A robot arm's encoders keep their count from two lithium packs and a small circuit board. All three must draw out of the base together for a battery change, on a carrier fixed to the back of a small lid.

Requirements, measured from the centre of the opening that the lid covers:

- The opening is 79 mm wide and 26 mm high. The loaded carrier passes through it.
- The lid has two holes for M3 screws, 48 mm apart and 4 mm above the centre.
- The board is 38 × 70 mm, with its long side across. Its four M3 screws stand on a 29 × 61 mm grid, on 5 mm spacers.
- Each pack is 51 × 29 × 15 mm and weighs 40 g. Cable ties hold them.
- Screws go in from one side only; there is no room for nuts.
- 300 carriers a year, for dry indoor use.

Everything has to leave through a 79 × 26 mm opening, so the tray is a flat floor with one upturned lip: 76 mm wide and 22 mm high at the lip. The lip screws to the lid, and the floor carries the board first and the packs behind it.

I cut it by laser from 3.04 mm S235, bend it once, tap it and zinc plate it. The thickness comes from the threads: at 0.5 mm pitch it gives an M3 screw six turns, so neither board nor lid needs nuts.

Behind the board, 50 mm from the lip, the floor narrows from 76 to 58 mm. That is the width of the two packs side by side, so a tie drawn round floor and packs lies close against the packs. The whole floor is 104 mm long, enough for the board's 38 mm and the packs' 51 mm with space for the bend and the leads.

The part in CadQuery (millimetres):

```python
"""Battery tray.

The origin lies on the lip's outer face, midway across and level with the floor's underside: 11 mm below the centre of the opening.
x runs along the floor, away from the lid, and z is up.
"""

import cadquery as cq

SHEET = 3.04

TRAY_THICK, TRAY_LONG, TRAY_WIDE, TRAY_STEP, TRAY_LIP = SHEET, 104, 76, 50, 22
TRAY_HOLES = [(15, -24), (15, 24)]  # up the lip, across
TRAY_BOLTS = 3
BOARD_AT = 28
BOARD_BOLTS = 3
PACK = (51, 29, 15)


def tray_plan():
    half, narrow = TRAY_WIDE / 2, PACK[1]
    upper = [(0, half), (TRAY_STEP, half), (TRAY_STEP, narrow), (TRAY_LONG, narrow)]
    return upper + [(x, -y) for x, y in upper[::-1]]


t = TRAY_THICK
plan = (
    cq.Workplane("XY")
    .polyline(tray_plan())
    .close()
    .extrude(TRAY_LIP)
    .edges("|Z and (not <X)")
    .fillet(3)
)

tray = (
    cq.Workplane("XZ", origin=(0, TRAY_WIDE / 2, 0))
    .moveTo(2 * t, 0)
    .lineTo(TRAY_LONG, 0)
    .lineTo(TRAY_LONG, t)
    .lineTo(2 * t, t)
    .tangentArcPoint((t, 2 * t), relative=False)
    .lineTo(t, TRAY_LIP)
    .lineTo(0, TRAY_LIP)
    .lineTo(0, 2 * t)
    .tangentArcPoint((2 * t, 0), relative=False)
    .close()
    .extrude(TRAY_WIDE)
    .intersect(plan)
)
tray = (
    tray.copyWorkplane(cq.Workplane("XY", origin=(BOARD_AT, 0, t)))
    .rarray(29, 61, 2, 2)
    .hole(BOARD_BOLTS, t)
)
tray = (
    tray.copyWorkplane(cq.Workplane("YZ", origin=(t, 0, 0)))
    .pushPoints([(across, up) for up, across in TRAY_HOLES])
    .hole(TRAY_BOLTS, t)
)

result = tray
```
